A dead robot gets winched out backwards by a towing ring on its stern, with up to 15 kN. The stern wall is only 6 mm mild steel, so I need something inside it for the ring to hold on to.

The ring has an M16 shank that reaches 30 mm in from the wall's outer face, through a 16.5 mm hole on the robot's centreline. The wall is upright and flat from 71 mm below that hole to 37 mm above it; beyond that it bends. Two gear reducers stand 25 mm ahead of the wall's inner face, starting 40 mm either side of the centreline. The hull is welded, then painted, and it wades. 100 a year.

The thin wall can't hold an M16 thread, and the pull has to be spread over it. A plate inside does both: the ring draws it against the wall.

S235 welds to the hull without special care, and a flat profile can be plasma-cut and tapped. It is 20 mm thick. That gives the thread 20 mm of engagement and leaves 5 mm to the reducers. The tapped hole opens into the hull, so the ring goes in with thread lock, which also seals the thread when the robot wades.

The plate is 100 wide and 90 high, from 62 below the hole to 28 above. This leaves about 9 mm of flat wall above and below for a weld all round, clear of the bends. The corners have a 10 mm radius, so the weld runs round without a stop. At 15 kN the wall's shear round the plate's edge is about 15,000 / (363 × 6) = 7 MPa. Bending is what loads the wall most. The upper bend is nearer the ring and takes 15,000 × 71 / 108 = 9,900 N, 9 mm from the plate's edge. Over the plate's width alone that makes 9,900 × 9 / (100 × 6² / 6) = about 150 MPa, and mild steel yields at 235 MPa.

The part in CadQuery (millimetres):

```python
"""Stern doubler, drawn lying flat: the origin is on the hole's axis, y is up in the hull, and the face at z = 0 lies against the wall's inner face."""

import cadquery as cq

STERN_DOUBLER = (100, 90, 20, 17)


def make_towing_plate(width, height, thickness, rise):
    """Welded all round inside the hull's wall, and tapped for a towing ring"""
    return (
        cq.Workplane("XY")
        .center(0, -rise)
        .rect(width, height)
        .extrude(-thickness)
        .edges("|Z")
        .fillet(10)
        .cut(cq.Workplane("XY").circle(16 / 2).extrude(-thickness))
    )


result = make_towing_plate(*STERN_DOUBLER)
```
